A toy car's wheel axle gets its torque through this gear, the last of four stages. Positions are along the axle from its inner end, in mm.

- Driven by an acetal pinion: 14 teeth, module 0.3, 20°, profile shift +0.25, addendum 1.1 modules, lying from 4.0 to 6.9. Centre distance 7.5, which bearing play may open by 0.2.
- Reduction 36 to 14.
- The axle is 2 in diameter with a straight knurl, whose crests rise 0.06, up to a shoulder at 6.9, which is 2.5 across. A bearing wall begins at 7.1.
- The pinion's own large wheel fills 2.5 to 4.0 and comes within 1.8 of the axle's centre.
- Torque: 24 mN m from the motor, up to 49 when the wheel's clutch slips.
- The gear must not turn or wander on the axle.
- Grease, covered case, room temperature.
- 60,000 a year, two in each car.

This gear carries the highest tooth load in the train: 49 mN m on a 5.4 mm pitch radius is 9.1 N. The toothed rim is therefore 2.1 mm wide, which leaves 0.6 mm to the neighbouring wheel and 0.4 mm to the bearing. With a form factor of about 0.35, the root sees 9.1/(2.1 x 0.3 x 0.35) = 41 MPa, which PA6 bears. Nylon also runs well against the acetal pinion.

The teeth are long, with an addendum of 1.1 modules, so they still overlap when play moves the centres 0.2 mm apart. A shift of -0.25 matches the pinion's +0.25 and keeps the 7.5 mm centre distance.

The bore is 1.96 mm for a press fit on the knurl. A hub, 4.2 mm across, stands 0.2 mm proud and is pressed against the shoulder, which sets the position.

It is injection moulded. The gate mark sits in a well 0.35 mm deep in the web, where it can rub on nothing.

The part in CadQuery (millimetres):

```python
"""Output gear. z runs along the axle toward the shoulder; z = 0 is the gear's inner face, 4.6 from the axle's inner end."""

import math
import cadquery as cq

DRAFT = 1
LEAN = math.tan(math.radians(DRAFT))
MODULE, PRESSURE_ANGLE, BACKLASH, TIP_CLEARANCE = 0.3, 20, 0.05, 0.25
WHEEL_TEETH = 36
TOOTH_FORMS = {WHEEL_TEETH: (-0.25, 1.1)}
PRESS = 0.02
FLOAT = 0.2  # how far the hub stands proud of the toothed rim
OUTPUT_W = 2.1
OUTPUT_HUB_D = 4.2
WELL_R, WELL_D, WELL_DEPTH = 3.8, 1.6, 0.35  # each spur wheel's gate is sunk in a well in its web, clear of all that runs
SHAFT_D = 2


def post(x, y, d, root, tip):
    """A round boss or core pin with draft, d across at its tip."""
    height = abs(tip - root)
    return cq.Solid.makeCone(d / 2, d / 2 + height * LEAN * 0.7, height, cq.Vector(x, y, tip), cq.Vector(0, 0, root - tip))


def tooth_angle(teeth, r):
    """Half the angle that an involute tooth fills at the radius r."""
    involute, pitch = lambda a: math.tan(a) - a, MODULE * teeth / 2
    pressure, shift = math.radians(PRESSURE_ANGLE), TOOTH_FORMS[teeth][0]
    at_pitch = (math.pi / 2 + 2 * shift * math.tan(pressure)) / teeth - BACKLASH / (4 * pitch)
    return at_pitch + involute(pressure) - involute(math.acos(min(pitch * math.cos(pressure) / r, 1)))


def root_and_tip(teeth):
    shift, addendum = TOOTH_FORMS[teeth]
    return MODULE * (teeth / 2 + shift - addendum - TIP_CLEARANCE), MODULE * (teeth / 2 + shift + addendum)


def gear(teeth):
    """A wheel's outline has a gap on +x."""
    (root, tip), base = root_and_tip(teeth), MODULE * teeth / 2 * math.cos(math.radians(PRESSURE_ANGLE))
    middle = (base + tip) / 2

    def at(k, r, side):
        turn = 2 * math.pi * (k + 0.5) / teeth + side * tooth_angle(teeth, r)
        return r * math.cos(turn), r * math.sin(turn)

    profile = cq.Workplane("XY").moveTo(*at(-1, base, 1))
    for k in range(teeth):
        profile = (
            profile.lineTo(*at(k - 1, root, 1))
            .lineTo(*at(k, root, -1))
            .lineTo(*at(k, base, -1))
            .threePointArc(at(k, middle, -1), at(k, tip, -1))
            .lineTo(*at(k, tip, 1))
            .threePointArc(at(k, middle, 1), at(k, base, 1))
        )
    return profile.close()


def gate_well(face, way):
    return post(WELL_R, 0, WELL_D, face + way * 0.1, face - way * WELL_DEPTH)


hub = cq.Workplane("XY").circle(OUTPUT_HUB_D / 2).extrude(OUTPUT_W + FLOAT)

output = (
    gear(WHEEL_TEETH)
    .extrude(OUTPUT_W)
    .union(hub)
    .faces(">Z")
    .workplane(origin=(0, 0, 0))
    .hole(SHAFT_D * (1 - PRESS))
)
output = (
    output.edges("%CIRCLE")
    .filter(lambda e: e.IsClosed() and e.radius() < SHAFT_D / 2)
    .chamfer(0.1)
    .cut(cq.Workplane(obj=gate_well(OUTPUT_W, 1)))
)

result = output
```
